- Four per helicopter, 480 a year: the member inside a main rotor blade that carries its pull to the root.
- The blade is two halves of phenolic laminate, glued together on their middle plane with this part between them. To save weight behind it they are hollowed from 150 to 931 mm out, between 2 mm ahead of the pitch axis and 41 mm behind it.
- Datum: the blade bolt's axis, which crosses the pitch axis. The blade ends 941 mm out.
- Section from 120 mm outward: chord 68 mm, 8.5 mm thick at most, symmetric, leading edge 18.4 mm ahead of the pitch axis. At the bolt the root is 30 mm wide and 14 mm thick.
- A hardened bush, 12 mm outside and 10 mm long, sits round the bolt and must be held by this part.
- Pull at the bolt: 5.6 kN at 1,280 rpm, steady in every flight.
- The finished blade has to balance on its pitch axis; laminate alone would balance well behind it.

Two jobs point to the same answer. The pull wants strength in a small section, and the balance wants weight near the nose. Steel gives both, so I cut the spar from 3.42 mm S355 by laser and ream only the eye.

From 120 mm outward it is a strip 10.5 mm wide, lying 4.1 to 14.6 mm ahead of the pitch axis. Its direct stress is at most 5,600 / (10.5 × 3.42) = 156 MPa, under half of yield. Further forward or thicker it would break through the blade's skin, which is down to about 0.8 mm over its front edge.

Toward the root the strip widens into a 25 mm eye. Beside the bush that leaves 13 × 3.42 mm, at 126 MPa. The hole is 0.02 mm under the bush, for a press fit. The spar ends 6 mm short of the tip, so the laminate closes round it. It weighs about 0.29 kg.

The part in CadQuery (millimetres):

```python
"""Blade spar."""

import cadquery as cq

TIGHT = 0.02
ROTOR_R = 1060
BLADE_BOLT = 119
BLADE_FLARE = (26, 120)
BLADE_LONG = ROTOR_R - BLADE_BOLT
SPAR_T, SPAR_EDGES, SPAR_EYE, SPAR_TO, BLADE_BUSH = 3.42, (-14.6, -4.1), 25, BLADE_LONG - 6, (8.02, 12, 10)  # the steel spar carries the pull, and balances the blade on its pitch axis

# From the eye round the blade bolt, out along the nose.
eye, (front, rear) = SPAR_EYE / 2, SPAR_EDGES
tip = SPAR_TO - (rear - front) / 2

spar = (
    cq.Workplane("XY")
    .moveTo(0, -eye)
    .lineTo(BLADE_FLARE[1], front)
    .lineTo(tip, front)
    .threePointArc((SPAR_TO, (front + rear) / 2), (tip, rear))
    .lineTo(BLADE_FLARE[1], rear)
    .lineTo(0, eye)
    .close()
    .extrude(SPAR_T)
    .union(cq.Workplane("XY").circle(eye).extrude(SPAR_T))
    .faces(">Z")
    .workplane(origin=(0, 0, 0))
    .hole(BLADE_BUSH[1] - TIGHT)
)

result = spar
```
